- Covers the control opening in a power strip's steel face, 56 mm wide.
- Datum: the opening's middle (x, z); depth from the face.
- Opening: 46 x 188, with 9 mm wide notches to z ±104.5.
- Circuit board 15 deep; M3 screws from behind at (0, ±100), (±18.5, -12).
- Display at z 39: module 44 x 52, front 1.5 deep; view 40 x 41.
- Buttons, 7.5 across: x 0, ±12.3, z 0.5.
- Lights, 2.4 across: x 8.5, 13, 17.5 at z -23; x -14.1, -5.1 at z -55.5.
- Reset switch, worked by a pin: (-3, -23).
- Jacks, fronts 1.5 before the face: 16 x 14.5 (-9.6, -45); 16 x 13 (9.6, -45), (±9.6, -65.5); 13.5 x 15 (-9.6, -83); USB 14.5 x 7.5 (9.6, -83).
- Plug forces go into the board. Flame-retardant.
- 10,000 a year.

So many openings in one visible surface call for a moulding: PC-ABS V0, in a two-plate tool, with draft and no undercut. The plate's ends, the lowest 1 mm of its long edges and the walls of the USB recess are low, but straight they would scrape along the steel as the tool opens. They have 1° of draft, opening toward the parting line at the ends and edges and toward the front in the recess. Over the plate's 2.5 mm that takes 0.04 mm off each end at the front; the underside keeps its full size.

The plate is 56 x 211 mm and stands 2.5 mm proud, sloping to 1 mm at its long edges. At that length it covers the notches by 1 mm. Its wall over the opening is 2 mm. A spigot 3 mm deep enters the opening with 0.3 mm at the sides and 0.5 mm at the ends. It is cut away beside the display, because the 44 mm module does not fit between its walls.

Four 8 mm bosses reach down to the board, cored 4 mm for threaded inserts; the end pair passes through the notches. Openings have 0.3 mm round jacks, view and buttons. A 1 mm recess brings the surface down to the USB jack's front. An 11 mm tube guides the pin to the reset switch.

CAD program (FreeCAD, mm):

```python
"""Bezel. Its rim lies on the face, and its spigot and bosses pass through the opening.

X runs across the strip, Y up along it from its foot, and Z out of the face.
The opening's middle lies at Y 437, so Y is the brief's z + 437.
"""

from math import radians, tan

import FreeCAD as App
import Part
from FreeCAD import Vector

WIDTH = 56
DRAFT = 0.5
STATUS_X, STATUS_PITCH, STATUS_Z = 13, 4.5, 414
STATUS_AT = [(STATUS_X + i * STATUS_PITCH, STATUS_Z) for i in (-1, 0, 1)]
STATUS_D = 2.4
PLAY = 0.2
GAP = 0.3
BEZEL_Z, BEZEL_L, BEZEL_PROUD, BEZEL_SLOPE, WALL = 437, 211, 2.5, (3.5, 1.5), 2
OPENING, SPIGOT, SPIGOT_T, SPIGOT_END = (46, 188), 3, 1.3, 0.5  # in the face, under the bezel
BEZEL_BACK = WALL - BEZEL_PROUD
VIEW, VIEW_Z = (40, 41), 476
STACK_GAP = 0.5
LCD = (44, 52, 4.5)
BUTTON_D = 7.5
BUTTON_PITCH = 12.3
BUTTON_Z = 437.5
BUTTON_AT = [(i * BUTTON_PITCH, BUTTON_Z) for i in (-1, 0, 1)]
RESET_AT, RESET_D, RESET_TUBE = (-3, STATUS_Z), 1.6, (4.6, 11)
PORT_X = (-9.6, 9.6)
PORT_Z = (392, 371.5, 354)
NETWORK_AT, SERIAL_AT, USB_AT = (PORT_X[0], PORT_Z[0]), (PORT_X[0], PORT_Z[2]), (PORT_X[1], PORT_Z[2])
LINK_AT = [(PORT_X[1], PORT_Z[0]), (PORT_X[0], PORT_Z[1]), (PORT_X[1], PORT_Z[1])]  # sensor, link in, link out
LINK_LIGHT_Z = 381.5
LINK_LIGHT_AT = [(NETWORK_AT[0] + side * STATUS_PITCH, LINK_LIGHT_Z) for side in (-1, 1)]
NETWORK_JACK, LINK_JACK, SERIAL_JACK, USB_JACK, USB_RECESS = (16, 14.5), (16, 13), (13.5, 15), (14.5, 7.5), (17, 11.5, 1)
BOSS_D = 8
INSERT_D = 4
INSERT_DRAFT = 0.7
CONTROL_Y = 15
CONTROL_X = 18.5
CONTROL_PITCH = 200
CONTROL_ENDS = [BEZEL_Z + side * CONTROL_PITCH / 2 for side in (-1, 1)]
BEZEL_ENDS = [(0, z) for z in CONTROL_ENDS]  # coarse clearance holes (ISO 273) in the board: the middle pair locates the bezel
BEZEL_HOLES = BEZEL_ENDS + [(side * CONTROL_X, 425) for side in (-1, 1)]


def drafted_rect(w, h, places, z, height, taper):
    """Rectangular prisms from z, narrowing along height by taper degrees a side."""
    inset = abs(height) * tan(radians(taper))
    sections = []
    for x, y, level in ((w / 2, h / 2, z), (w / 2 - inset, h / 2 - inset, z + height)):
        corners = [(-x, -y), (x, -y), (x, y), (-x, y), (-x, -y)]
        sections.append(Part.makePolygon([Vector(a, b, level) for a, b in corners]))
    prism = Part.makeLoft(sections, True, True)
    return [prism.translated(Vector(x, y, 0)) for x, y in places]


def drafted_circle(d, places, z, height, taper):
    """Cones from z, narrowing along height by taper degrees a side."""
    inset = abs(height) * tan(radians(taper))
    return [
        Part.makeCone(d / 2, d / 2 - inset, abs(height), Vector(x, y, z), Vector(0, 0, height))
        for x, y in places
    ]


w, length = OPENING[0] - 2 * GAP, OPENING[1] - 2 * SPIGOT_END
top = WIDTH / 2 - BEZEL_SLOPE[0]
foot = top + BEZEL_PROUD * BEZEL_SLOPE[0] / BEZEL_SLOPE[1]
# the slopes run on past the plate, which is then cut out with draft at its ends and edges
profile = [(-foot, 0), (foot, 0), (top, BEZEL_PROUD), (-top, BEZEL_PROUD), (-foot, 0)]
section = Part.makePolygon([Vector(x, BEZEL_Z - BEZEL_L, z) for x, z in profile])
body = Part.Face(section).extrude(Vector(0, 2 * BEZEL_L, 0))
body = body.common(drafted_rect(WIDTH, BEZEL_L, [(0, BEZEL_Z)], 0, BEZEL_PROUD, 2 * DRAFT))
body = body.fuse(drafted_rect(w, length, [(0, BEZEL_Z)], 0, -SPIGOT, 2 * DRAFT)).removeSplitter()
for size, place in (
    ((w - 2 * SPIGOT_T, length - 2 * SPIGOT_T), (0, BEZEL_Z)),
    ((OPENING[0], LCD[1] + 2 * STACK_GAP), (0, VIEW_Z)),
):
    body = body.cut(drafted_rect(*size, [place], -BEZEL_BACK, BEZEL_BACK - SPIGOT, -2 * DRAFT))
body = body.removeSplitter()

# bosses for the inserts, cored down to the wall
body = body.fuse(drafted_circle(BOSS_D, BEZEL_HOLES, -BEZEL_BACK, BEZEL_BACK - CONTROL_Y, 2 * DRAFT))
body = body.cut(drafted_circle(INSERT_D, BEZEL_HOLES, -CONTROL_Y, CONTROL_Y - BEZEL_BACK, INSERT_DRAFT))

# guide for a pin on its way to the reset switch
body = body.fuse(drafted_circle(RESET_TUBE[0], [RESET_AT], -BEZEL_BACK, -RESET_TUBE[1], 2 * DRAFT))
body = body.cut(drafted_circle(RESET_D, [RESET_AT], -BEZEL_BACK, -RESET_TUBE[1], -2 * DRAFT))
body = body.removeSplitter()

# openings
for (w, h), places in (
    (VIEW, [(0, VIEW_Z)]),
    (NETWORK_JACK, [NETWORK_AT]),
    (LINK_JACK, LINK_AT),
    (SERIAL_JACK, [SERIAL_AT]),
    (USB_JACK, [USB_AT]),
):
    body = body.cut(drafted_rect(w + 2 * GAP, h + 2 * GAP, places, -BEZEL_BACK, WALL, -2 * DRAFT))
for d, places in (
    (BUTTON_D + 2 * GAP, BUTTON_AT),
    (STATUS_D + PLAY / 2, STATUS_AT + LINK_LIGHT_AT),
    (RESET_D, [RESET_AT]),
):
    body = body.cut(drafted_circle(d, places, -BEZEL_BACK, WALL, -2 * DRAFT))
body = body.cut(drafted_rect(*USB_RECESS[:2], [USB_AT], BEZEL_PROUD - USB_RECESS[2], USB_RECESS[2], -2 * DRAFT))

result = body.removeSplitter()
Part.show(result)
```
